A heavy mast rolls along two rails, one on the inner side of each leg of a vehicle. The rail is bolted to the leg's wall, and this piece bears it from below.

- The wall is 25 mm steel plate, upright and flat.
- The rail is 60 wide, 120 high and 1,550 long. Shims of 0 to 6 mm hold it off the wall, 3 as a rule.
- One roller presses on the rail with 47 kN, centred 21 mm from the rail's bay side, anywhere along 1,200 mm of travel.
- The rail's bolts have clearance and must take no shear.
- The coil passes close by: nothing may stand further into the bay than the rail.
- The rail must lie flat on its seat over the whole length.
- 24 a year.

Bolts in clearance holes would let the rail settle under 47 kN, so it needs a shelf. A plain bar of S355, 30 mm square and 1,550 long, is sawn to length and welded along the wall.

With the usual 3 mm of shims the rail bears on 27 mm of the bar; with all 6 mm it still has 24. The 120 mm high rail spreads a roller's force over roughly 240 mm, so the mean pressure is about 47,000/(240 x 24) = 8 MPa. The roller's middle runs 12 mm to the bay side of the bar, so the rail's bolts must also keep it from tipping, in tension. The bar also stays well inside the rail's 60 mm and never meets the coil.

The upper weld would lift the rail if it stood proud. It is laid in a ground bevel and dressed flush. A laser-cut strip would do the same work but needs no less welding, and square bar is in stock.

The part in build123d (millimetres):

```python
"""Rail seat."""

from functools import cache
from build123d import *

def block(x0, x1, y0, y1, z0, z1, mode=Mode.ADD):
    with Locations(((x0 + x1) / 2, (y0 + y1) / 2, (z0 + z1) / 2)):
        Box(abs(x1 - x0), abs(y1 - y0), abs(z1 - z0), mode=mode)


TRACK_Y = 2050
TRACK_END = 3600
TRACK_SEAT = 30


@cache
def make_rail_seat():
    with BuildPart() as seat:  # bears the laden mast, so that the rail's bolts take no shear
        block(-TRACK_SEAT / 2, TRACK_SEAT / 2, TRACK_Y, TRACK_END, -TRACK_SEAT, 0)  # its upper seam lies in a ground bevel and is dressed flush
    return seat.part


result = make_rail_seat()
```
